- Carries the working parts of a bench tube mixer and holds them down. The rest weighs about 9 kg.
- Datum: centre of the top face; x across, y to the back, mm.
- Feet, M6 studs: (±91, ±163).
- Posts, Ø20, M10 screws: (-67, -171), (67, 171). Up to 55 N m at the foot.
- Rubber columns, M5 studs: (±84, ±134), each inside a Ø44 sleeve that brings spills down.
- Bearing block: Ø55 spigot at the centre, reaching 12 down; M5 screws at (±24.5, ±24.5).
- Motor bracket, M5: (±54, -69) and (±54, -109).
- Housing, 240 x 392 outside, M4: (±109, -110), (±109, 0), (±109, 110).
- Console pan underneath, M4: (±15, -187), (±45, -187).
- Board standoffs, M3: (±57, 53), (±57, 119), (±45, -128), (±45, -178).
- Earth screw, M4: (-20, 140).
- Rocking while running: 10 N m.
- 600 a year.

The rocking sets the mass. With feet 91 mm from the middle, 10 N m needs at least 11.2 kg in all, and I want well over that. A steel plate 238 x 390 x 15 mm weighs about 10.5 kg; with the other 9 kg it holds 19.5 x 9.81 x 0.091 = 17 N m. Ballast and frame are then one part.

The plate is laser-cut, then drilled and tapped in a jig. The 15 mm gives the M4 to M6 threads plenty of length, and the post, block and housing screws sink flush from below. Each post stands in a milled seat, 20.2 mm across and 2 mm deep. The seat and the M10 screw's countersink stay bare when the plate is powder coated, so that no paint creeps under the screw's pull.

The sleeves get 44 mm seats of the same depth, each with an 8 mm drain hole inside. The middle hole is 55.5 mm, an easy fit for the spigot. The outline and the middle hole are chamfered 0.5 mm.

The model, in build123d:

```python
"""Base. Thick plate, which is the ballast too. Here z = 0 is the underside; the brief's datum, the top face, is at z = 15."""

from math import radians, tan
from build123d import *

PITCH = {3: 0.5, 4: 0.7, 5: 0.8, 6: 1, 10: 1.5}
CLEAR = {3: 3.2, 4: 4.5, 5: 5.5, 10: 11}
SINK = 2.24  # ISO 10642 head over thread


def four(x, y, at=(0, 0)):
    return [(at[0] + i * x, at[1] + j * y) for j in (-1, 1) for i in (-1, 1)]


BASE_W, BASE_L, BASE_T, BASE_R = 238, 390, 15, 3
FEET = four(91, 163)
POCKET = 2  # milled seats of the posts and the supports
HOUSING_SCREWS = [(x, y) for x in (-109, 109) for y in (-110, 0, 110)]
BASE_EARTH = (-20, 140)
POST_D = 20
POSTS = [(-67, -171), (67, 171)]
POST_SCREW = 10
POST_SEAT_D = POST_D + 0.2
EDGE = 0.5
SUPPORTS = four(84, 134)
DRAIN_D = 44
OUTLET_D = 8
OUTLET_OFF = 14
OUTLETS = [(x, y - OUTLET_OFF * y / abs(y)) for x, y in SUPPORTS]
SPIGOT_D = 55
BLOCK_SCREWS = four(24.5, 24.5)
MOTOR_Y = -89
BRACKET_HOLES = four(20, 54)
BRACKET_SCREWS = [(y, MOTOR_Y + x) for x, y in BRACKET_HOLES]
PAN_SCREWS = [(x, -187) for x in (-45, -15, 15, 45)]
STANDOFF_THREAD = 8
POWER_AT = (0, 86)
POWER_HOLES = four(57, 33)
MAIN_AT = (0, -153)
MAIN_HOLES = four(25, 45)
STANDOFFS = [(POWER_AT[0] + x, POWER_AT[1] + y) for x, y in POWER_HOLES] + [(MAIN_AT[0] + y, MAIN_AT[1] - x) for x, y in MAIN_HOLES]
BASE_SINKS = [(POST_SCREW, POSTS), (5, BLOCK_SCREWS), (4, HOUSING_SCREWS)]
BASE_THREADS = [(6, FEET), (5, SUPPORTS + BRACKET_SCREWS), (4, PAN_SCREWS + [BASE_EARTH])]


def drill_depth(thread, depth):
    return depth + 3 * PITCH[thread]


def blind_hole(d, depth, thread=0):
    """A hole from z = 0 downward that ends in the drill's point; with a thread, depth is that of the thread."""
    r = (d - PITCH[d] if thread else d) / 2
    full = drill_depth(d, depth) if thread else depth
    step = [(d / 2, -depth), (r, -depth)] if thread else []
    return turned([(0, 0), (d / 2, 0), *step, (r, -full), (0, -full - r / tan(radians(59)))])


def turned(profile):
    """The solid of (radius, z) points about z."""
    with BuildPart(mode=Mode.PRIVATE) as part:
        with BuildSketch(Plane.XZ):
            Polygon(*profile, align=None)
        revolve(axis=Axis.Z)
    return part.part


def base_blank():
    with BuildSketch(mode=Mode.PRIVATE) as blank:
        RectangleRounded(BASE_W, BASE_L, BASE_R)
        Circle(SPIGOT_D / 2 + 0.25, mode=Mode.SUBTRACT)
    return blank.sketch


with BuildPart() as base:
    with BuildSketch():
        add(base_blank())
    extrude(amount=BASE_T)
    chamfer(base.edges().filter_by(Plane.XY), EDGE)
    for d, places in ((POST_SEAT_D, POSTS), (DRAIN_D, SUPPORTS)):
        with Locations(*[(x, y, BASE_T) for x, y in places]):
            Hole(d / 2, POCKET)
    with Locations(*OUTLETS):
        Hole(OUTLET_D / 2)
    for thread, places in BASE_SINKS:
        with Locations(*[Pos(x, y) * Rot(180, 0, 0) for x, y in places]):
            CounterSinkHole(CLEAR[thread] / 2, SINK * thread / 2, counter_sink_angle=90)
    for thread, places in BASE_THREADS:
        with Locations(*places):
            Hole(thread / 2)
    standoff_hole = blind_hole(3, STANDOFF_THREAD, thread=True)
    with Locations(*[(x, y, BASE_T) for x, y in STANDOFFS]):
        add(standoff_hole, mode=Mode.SUBTRACT)

result = base.part
```
